This is the cross-piece of a prosthetic hand that joins fingers, drives and palm. Datum: the palm's base; x to the fingers, y to the thumb, z to the back.

- Index and middle pivot at (100, 27, 10) and (100, 5, 10), each on two flanged 9 mm bearings, flanges 10 mm apart. A 2.5 mm link hangs on a 2 mm pin, 5.5 ahead of and 4.5 above each pivot.
- Ring (98.5, -17, 10) and little (90, -37, 8), turned outward by 3° and 6°, sit on separate blocks ending 9 mm behind their pivots: M3 screw 4.8 above, 2 mm dowel level.
- Four drives, M10 x 0.75, 8 mm below the pivots; 12 mm shoulders 19.5 behind them, 9 mm noses to 8.5 behind. From each nose a 6.45 mm nut, which comes to 1.6 behind the pivot, pulls the finger by a second 2.5 mm link.
- Bars at y = 16 and -4, 6 and 5 thick, end at x = 81.5; M2.5 at z = -1 and 7.
- Covers, y = -47 to 38 and z = -13 to 23 outside, end on an arc through (87.5, 40), (83, -10), (73.5, -49); three 5.4 mm rubber tongues at y = 16, -6, -25. The rubber cover on the palm side is notched for the chassis beyond x = 83 and y = 27, below z = -6.5.
- Per finger: 600 N back on the pivot, 710 N forward from the drive.
- 100 yearly.

Many accurate seats in one piece, a hundred times a year, call for milling from 6061-T6, anodised.

Index and middle share one pivot line, so their posts are part of the chassis and their bearing seats can be bored in line. The ring and little fingers are turned, so the front face only steps back to carry their blocks, each with a screw hole and a dowel hole. The ring block's screw lies high, with its axis at z = 14.8. In a core that ends at 15.5 all along, the 3.4 mm hole would break out by 1 mm and 2 mm of the 5.5 mm head would hang free. So the core rises to z = 18 round this screw, over a width of 8 mm: the whole head has a seat, and 1.5 mm of metal closes the hole above.

Between drive seats and front face the metal is 10.5 mm thick. The drives screw into threads 7.5 mm deep, but their pull presses the 12 mm shoulders onto the rear face, so the thread does not carry it. A post's root is about 10 x 12.8 mm, and 600 N at the pivot gives under 12 MPa there. A 2.8 mm slot in each post takes the upper link; a 4.4 mm one underneath clears the nut and its link.

The bars stand in channels 1 mm deep, which take side load off the M2.5 screws; the screw heads are sunk from the front. Below the drives a 2 mm lip runs along the covers' edge, with three 6 mm notches for the tongues.

The model, in build123d:

```python
"""Knuckle chassis."""

import math
from bisect import bisect
from itertools import accumulate
from build123d import *

PALM_ROWS = [(0, -22, 22.5, -17.5, 17.5, (2.3, 2.3), 4), (6, -31, 28, -19, 20, (2.4, 2.4), 4), (14, -38.5, 33, -20, 22, (2.5, 2.5), 4), (24, -42, 36, -19.5, 23, (2.6, 2.6), 4),
             (42, -44, 38, -17.5, 23, (2.8, 2.8), 4), (70, -47, 38, -13, 23, (3.6, 3.5), 4), (92, -47, 38, -13, 23, (3.6, 3.5), 4)]
SEAM = [(87.5, 40), (83, -10), (73.5, -49)]  # where the covers meet the knuckle chassis
SIDE_NOTCH = (83, 27)  # beyond this x and y, a lug under the chassis's core shows in a notch of the rubber cover
KNUCKLES = {"index": (100, 27, 10, 0), "middle": (100, 5, 10, 0), "ring": (98.5, -17, 10, -3), "little": (90, -37, 8, -6)}
INTEGRAL, BLOCKED = ("index", "middle"), ("ring", "little")
CHASSIS_FACE, CHASSIS_BACK, CORE_Y, CORE_Z, CHASSIS_GRIP = -9, -19.5, (-42, 33), (-6.5, 15.5), 3.5
FACE_STEPS, STEP_R = {"ring": 12.8, "little": 13.5}, 4.2
BACK_STEPS = {"middle": (-16, 60), "ring": (-10.5, 30), "little": (-20, 40)}  # seats of the drives: edge and width
CHASSIS_LIP, NOTCHES, NOTCH_W = 2, (16, -6, -25), 6  # under the drives the face steps back to a lip along the seam, notched at these y
POST_W, POST_R, POST_TOP, POST_NOSE, POST_CROWN, LINK_SLOT, SLOT_FLOOR = 10, 5.4, 9.5, 3, 3, 2.8, 1
CLEVIS_SLOT, CLEVIS_SLOT_END, POST_RAMP = 4.4, (-6.2, -2.7), -4.4  # the slot also clears the nut's nose when the finger is open
POST_STEP, BLOCK_SCREW_Z, BLOCK_DOWEL_Z, BLOCK_DOWEL_SEAT = (-3.9, -3.3), 4.8, 0, 3.3
RISE_W, RISE_TOP = 8, 18  # the core rises round the ring block's screw, to close its hole and seat its head
SPAR_SEAT = 1
SEAT_PLAY = 0.05
SPAR_SCREW_Z = (-1, 7)
THUMB_SPAR = (16, 6)
PALM_SPAR = (-4, 5)
SPAR_SCREWS = [(y, z) for y in (THUMB_SPAR[0], PALM_SPAR[0]) for z in SPAR_SCREW_Z]
LINK_ROOT = (5.5, 4.5)
PIN_TIGHT = 1.98
BEARING_D = 9
BEARING_SEAT = BEARING_D - 0.01
DRIVE_OFFSET = 8
DRIVE_NOSE = -8.5
DRIVE_THREAD = (10, 0.75)
DRIVE_THREAD_Z = -13
DRIVE_CORE = 9.2


def section(x, y0, y1, z0, z1, n, mid, slope, side):
    """The outline across X at x: y0 to y1 wide at height mid, z0 to z1 high. n: 2 an ellipse, 3 full, 6 nearly square; (above, below) if they differ. Both halves lean in from mid by slope, the draft."""
    y, half, edges = (y0 + y1) / 2, (y1 - y0) / 2, []
    for high, power in zip((z1 - mid, z0 - mid), n if isinstance(n, tuple) else (n, n)):
        if abs(high) < 1e-6:
            edges.append(Edge.make_line((x, y1, mid), (x, y0, mid)))
            continue
        lean = min(slope * abs(high), 0.6 * half)
        turns = [k * math.pi / 400 for k in range(401)]
        rise = [abs(math.sin(t)) ** (2 / power) if 0 < k < 400 else 0 for k, t in enumerate(turns)]
        fine = [Vector(x, y + (half - lean * r) * math.copysign(abs(math.cos(t)) ** (2 / power), math.cos(t)), mid + high * r) for t, r in zip(turns, rise)]
        run = [0, *accumulate((b - a).length for a, b in zip(fine, fine[1:]))]
        spots = [(bisect(run, s := run[-1] * k / 12) - 1, s) for k in range(1, 12)]
        points = [fine[0], *(fine[i] + (fine[i + 1] - fine[i]) * ((s - run[i]) / (run[i + 1] - run[i])) for i, s in spots), fine[-1]]
        ways = [Vector(0, -lean, way * high).normalized() * (run[-1] / 12) for way in (1, -1)]
        edges.append(Edge.make_spline(points, ways, parameters=list(range(13)), scale=False))
    return Wire([edges[side < 0], Edge.make_line((x, y0, mid), (x, y1, mid))] if side else edges)


def box(x, y, z):
    """The block between three pairs of bounds."""
    return Solid.make_box(x[1] - x[0], y[1] - y[0], z[1] - z[0], Plane(origin=(x[0], y[0], z[0])))


def rod(d, start, end):
    way = Vector(end) - Vector(start)
    return Solid.make_cylinder(d / 2, way.length, Plane(origin=start, z_dir=way))


def drilled(d, start, end):
    """A blind hole with the drill's 118 degree point."""
    point = Plane(origin=end, z_dir=Vector(end) - Vector(start))
    return rod(d, start, end) + Solid.make_cone(d / 2, 0, d / 2 / math.tan(math.radians(59)), point)


def polar(r, angle):
    return r * math.cos(math.radians(angle)), r * math.sin(math.radians(angle))


def belt(circles):
    """The outline round circles (centre, radius), taken anticlockwise."""
    lines = []
    for (a, ra), (b, rb) in zip(circles, circles[1:] + circles[:1]):
        out = math.degrees(math.atan2(b[1] - a[1], b[0] - a[0]) - math.acos((ra - rb) / math.dist(a, b)))
        lines.append((Vector(a) + Vector(polar(ra, out)), Vector(b) + Vector(polar(rb, out))))
    with BuildSketch() as outline:
        Polygon(*[p for line in lines for p in line], align=None)
        for centre, r in circles:
            with Locations(centre):
                Circle(r)
    return outline.sketch


ALONG_X = Rot(0, 90, 0)
KNUCKLE = {name: Pos(x, y, z) * Rot(0, 0, fan) for name, (x, y, z, fan) in KNUCKLES.items()}
KNUCKLE_PLAN = {name: Pos(x, y) * Rot(0, 0, fan) for name, (x, y, _, fan) in KNUCKLES.items()}
DRIVE = Pos(0, 0, -DRIVE_OFFSET) * ALONG_X
SPAR_END = KNUCKLES["index"][0] + CHASSIS_BACK + SPAR_SEAT


def behind_seam(gap):
    with BuildPart() as room:
        with BuildSketch(Plane.XY.offset(-100)):
            with BuildLine():
                arc = ThreePointArc(*[(x - gap, y) for x, y in SEAM])
                Polyline(arc @ 1, (-20, SEAM[2][1]), (-20, SEAM[0][1]), arc @ 0)
            make_face()
        extrude(amount=200, dir=(0, 0, 1))
    return room.part


def side_notch(gap=0.0):
    x, y = (v - gap for v in SIDE_NOTCH)
    with BuildPart() as notch:
        with BuildSketch(Plane.XY.offset(CORE_Z[0] + gap)):
            Polygon((x, 60), (x, y), (x + 10, y - 10), (x + 10, 60), align=None)
        extrude(amount=-20)
    return notch.part


def notches(gap=0.0):
    return [box((60, 99), (y - NOTCH_W / 2 + gap, y + NOTCH_W / 2 - gap), (-20, CORE_Z[0] - gap)) for y in NOTCHES]


def post_outline():
    with BuildSketch() as side:
        add(belt([((0, 0), POST_R), (LINK_ROOT, POST_NOSE), ((-2, POST_TOP - 6), 6)]))
        Polygon((CHASSIS_BACK, -POST_R), (0, -POST_R), (-2, POST_TOP), (CHASSIS_BACK, POST_TOP), align=None)
    return side.sketch


def post(back):
    """A knuckle post from x = back to its nose, with the slots for the two links and the seat of two bearings."""
    with BuildPart() as piece:
        with BuildSketch(Plane.YZ.offset(back)):
            with Locations((0, POST_TOP)):
                front = Rectangle(POST_W, POST_TOP + POST_R, align=(Align.CENTER, Align.MAX))
            fillet(front.vertices().group_by(Axis.Y)[-1], POST_CROWN)
        extrude(amount=30)
        extrude(Plane.XZ * post_outline(), POST_W, both=True, mode=Mode.INTERSECT)
        add(box((SLOT_FLOOR, 20), (-LINK_SLOT / 2, LINK_SLOT / 2), (-20, 20)), mode=Mode.SUBTRACT)
        with BuildSketch(Plane.XY.offset(CLEVIS_SLOT_END[1])):
            SlotCenterToCenter(-2 * CLEVIS_SLOT_END[0], CLEVIS_SLOT)
        extrude(amount=-POST_R, mode=Mode.SUBTRACT)
        with BuildSketch(Plane.XZ):  # clears the drive's nose and the nut
            Polygon((back, POST_STEP[1]), (back, POST_STEP[1] - 3), (POST_RAMP + 3, POST_STEP[1] - 3), (POST_STEP[0], POST_STEP[1] + POST_RAMP - POST_STEP[0]), POST_STEP, align=None)
        extrude(amount=POST_W, both=True, mode=Mode.SUBTRACT)
        with BuildSketch(Plane.XZ):
            Circle(BEARING_SEAT / 2)
            with Locations(LINK_ROOT):
                Circle(PIN_TIGHT / 2)
        extrude(amount=POST_W, both=True, mode=Mode.SUBTRACT)
    return piece.part


def drive_way():
    """The hole that a drive screws into: its core runs on through the chassis."""
    return DRIVE * (rod(DRIVE_THREAD[0], (0, 0, CHASSIS_BACK - 1), (0, 0, DRIVE_THREAD_Z + 1.5)) + rod(DRIVE_CORE, (0, 0, CHASSIS_BACK), (0, 0, DRIVE_NOSE)))


def chassis_blank():
    """The chassis before its holes and notches."""
    with BuildPart() as chassis:
        extrude(Face(section(60, *PALM_ROWS[-1][1:], 0, 0)), KNUCKLES["index"][0] + CHASSIS_FACE - 60, dir=(1, 0, 0))
        add(behind_seam(0) - side_notch(), mode=Mode.SUBTRACT)
        with BuildSketch(Plane.XY.offset(CORE_Z[0])):  # the core, under the covers, with a seat for each drive
            with Locations((60, CORE_Y[0])):
                Rectangle(29, CORE_Y[1] - CORE_Y[0], align=Align.MIN)
            for name, (side, width) in BACK_STEPS.items():
                with Locations(KNUCKLE_PLAN[name] * Pos(CHASSIS_BACK, side)):
                    RectangleRounded(40, width, STEP_R, align=(Align.MAX, Align.MIN), mode=Mode.SUBTRACT)
        extrude(amount=CORE_Z[1] - CORE_Z[0])
        add(KNUCKLE["ring"] * box((CHASSIS_BACK, CHASSIS_FACE - 1), (-RISE_W / 2, RISE_W / 2), (BLOCK_SCREW_Z, RISE_TOP - KNUCKLES["ring"][2])))
        with BuildSketch(Plane.XY.offset(-20)):  # the face steps back to the ring and little fingers
            for name, side in FACE_STEPS.items():
                with Locations(KNUCKLE_PLAN[name] * Pos(CHASSIS_FACE, side)):
                    RectangleRounded(40, 60, STEP_R, align=(Align.MIN, Align.MAX))
        extrude(amount=50, mode=Mode.SUBTRACT)
        add(box((60, 99), (-48, 39), (-20, CORE_Z[0])) - behind_seam(-CHASSIS_LIP), mode=Mode.SUBTRACT)
        add([KNUCKLE[name] * post(CHASSIS_FACE) for name in INTEGRAL])
    return chassis.part


def spar_seats(x0, x1):
    return [box((x0, x1), (y - (thickness + SEAT_PLAY) / 2, y + (thickness + SEAT_PLAY) / 2), (-20, 20)) for y, thickness in (THUMB_SPAR, PALM_SPAR)]


with BuildPart() as chassis:
    add(chassis_blank())
    add(notches(), mode=Mode.SUBTRACT)
    add([place * drive_way() for place in KNUCKLE.values()], mode=Mode.SUBTRACT)
    for name in BLOCKED:
        add(KNUCKLE[name] * rod(3.4, (CHASSIS_BACK - 1, 0, BLOCK_SCREW_Z), (CHASSIS_FACE + 1, 0, BLOCK_SCREW_Z)), mode=Mode.SUBTRACT)
        add(KNUCKLE[name] * drilled(PIN_TIGHT, (CHASSIS_FACE + 1, 0, BLOCK_DOWEL_Z), (CHASSIS_FACE - BLOCK_DOWEL_SEAT - 0.2, 0, BLOCK_DOWEL_Z)), mode=Mode.SUBTRACT)
    add(spar_seats(SPAR_END - 2 * SPAR_SEAT, SPAR_END), mode=Mode.SUBTRACT)
    add([rod(2.9, (SPAR_END - 1, y, z), (99, y, z)) + rod(5, (SPAR_END + CHASSIS_GRIP, y, z), (99, y, z)) for y, z in SPAR_SCREWS], mode=Mode.SUBTRACT)

result = chassis.part
```
